A bag gripper's frame has two parallel beams, which carry its jaws and equipment shelves. Along each beam, measured from its middle, vertical M8 screws pass at ±80 mm for the mount plate, at ±118 and ±162 for the jaws' bearing blocks, and at ±224 and ±320 for two equipment shelves; end plates close the frame at ±350 with one M8 screw to each beam end. Plate and shelves lie on top and the blocks underneath, 40 mm apart. Outside the mount plate a beam bears up to 76 N m, and the operator wants to add sensors anywhere along it later. The plant is dusty and hosed down, and 400 are needed a year.

I start from the wish to add sensors anywhere. A 40 × 40 extrusion with an 8 mm T-slot in each side gives that, and it fills the 40 mm between plate and blocks exactly.

It is 6063-T6, sawn to 700. The section has about 6,900 mm³ against bending, so 76 N m gives 11 MPa. A steel tube would be stiffer than needed, heavier on the arm, and would need paint.

Ten 9 mm holes go straight down through the slots and the solid core. The screws clamp the beam between the pieces above and below it, so nothing can slide along a slot as it could with slot nuts alone.

Six of the ten have no block underneath. At ±80, ±224 and ±320 a 16 mm washer would rest on the slot's 4 mm lips. A fully tightened M8 screw pulls about 16 kN. That would put 8 kN on each lip, 4.4 mm from its root and spread over some 23 mm: 35 N m on 61 mm³, or about 570 MPa, where 6063-T6 yields at about 170. The lips would bend and the screws slacken. So I have asked the gripper frame's designer for zinc-plated S355 plates, 40 × 40 × 8 with a 9 mm hole, instead of washers. They carry the pull to the beam's solid corners, where 16 kN on 640 mm² is 25 MPa. The plate itself bears 84 N m on 331 mm³, or about 250 MPa, and yields at 355. The shelf screws grow by 15 mm, to M8 × 80, and the six plates add 0.6 kg to each beam.

Each end is tapped M8 in the core, 17 deep, for the end plate. Sawing, drilling and tapping are the only work.

The end plates shut the ends of the side slots, so plain slots would keep dust and up to 6 mm of water behind each lower lip. Each side slot therefore has a 5 mm drain hole through its lower lip, 15 mm from each end. The hole reaches 0.5 mm below the slot's floor, so that the water runs out, and the beam must be fitted with these holes in its lower half. I have also asked the frame's designer for flush plastic cover strips, to close each side slot wherever no sensor sits; the drain holes lie 1.5 mm below the slot's mouth, so the strips leave them open.

The part in FreeCAD (millimetres):

```python
"""Gripper beam, drawn along z with its middle at z = 0; the vertical screws run along y, which points down."""

import math
import FreeCAD as App
import Part
from FreeCAD import Vector

PITCH = {3: 0.5, 4: 0.7, 5: 0.8, 6: 1, 8: 1.25, 10: 1.5, 12: 1.75, 16: 2, 20: 2.5, 24: 3}
CLEAR = {3: 3.4, 4: 4.5, 5: 5.5, 6: 6.6, 8: 9, 10: 11, 12: 13.5, 16: 17.5, 20: 22, 24: 25}
UP = Vector(0, 0, 1)
RIGHT = Vector(0, -1, 0)


def polar(r, angle, about=(0, 0)):
    return about[0] + r * math.cos(math.radians(angle)), about[1] + r * math.sin(math.radians(angle))


def corners(x, y, about=(0, 0)):
    return [(about[0] + i * x, about[1] + j * y) for i, j in ((1, 1), (-1, 1), (-1, -1), (1, -1))]


def turned_by(point, angle, about=(0, 0)):
    c, s = polar(1, angle)
    return about[0] + point[0] * c - point[1] * s, about[1] + point[0] * s + point[1] * c


BEAM = 40
BEAM_X = 155
BEAM_L = 700
JAW_Y = 140
BLOCK_SCREW = 22
BLOCK_SCREWS = [(s * BEAM_X, j * JAW_Y + v) for s in (1, -1) for j in (1, -1) for v in (-BLOCK_SCREW, BLOCK_SCREW)]
DECK_Y = 272
SHELF_SCREWS, BEAM_SCREWS = corners(BEAM_X, 48), corners(BEAM_X, 80)
# Each hole: at, along, d, depth, thread
BEAM_HOLES = [(Vector(0, BEAM / 2, y), RIGHT, CLEAR[8], BEAM + 5, 0) for y in sorted({y for _, y in BLOCK_SCREWS + BEAM_SCREWS} | {s * DECK_Y + y for s in (1, -1) for _, y in SHELF_SCREWS})] + [
    (Vector(0, 0, s * BEAM_L / 2), Vector(0, 0, -s), 8, 22, 17) for s in (1, -1)]
# Through the lower lip of each side slot, and 0.5 below the slot's floor at y = 10
DRAIN_HOLES = [(Vector(s * BEAM / 2, 8, e * (BEAM_L / 2 - 15)), Vector(-s, 0, 0), 5, 7, 0) for s in (1, -1) for e in (1, -1)]


def outline(points):
    return Part.Face(Part.makePolygon(points + points[:1]))


def bore(body, holes):
    """Drilled, reamed and tapped holes; threads are plain, at their major diameter."""
    tools = []
    for at, along, d, depth, thread in holes:
        r = (round(d - PITCH[d] + 0.01, 1) if thread else d) / 2
        shape = [(0, -1), (d / 2, -1), *([(d / 2, thread), (r, thread)] if thread else []), (r, depth - 0.6 * r), (0, depth)]
        tool = outline([Vector(0, -x, z) for x, z in shape]).revolve(Vector(0, 0, 0), UP, 360)
        tool.Placement = App.Placement(at, App.Rotation(UP, along))
        tools.append(tool)
    return body.cut(tools)


def beam_profile():
    """The outline of a 40 x 40 extrusion with four 8 mm T-slots."""
    h = BEAM / 2
    face = [(h, -h + 2), (h, -4), (h - 4, -4), (h - 4, -10), (h - 7, -10), (h - 12, -5), (h - 12, 5), (h - 7, 10), (h - 4, 10), (h - 4, 4), (h, 4), (h, h - 2)]
    return [turned_by(p, a) for a in (0, 90, 180, 270) for p in face]


profile = outline([Vector(x, y, -BEAM_L / 2) for x, y in beam_profile()]).extrude(Vector(0, 0, BEAM_L))

result = bore(profile, BEAM_HOLES + DRAIN_HOLES).removeSplitter()
Part.show(result)
```
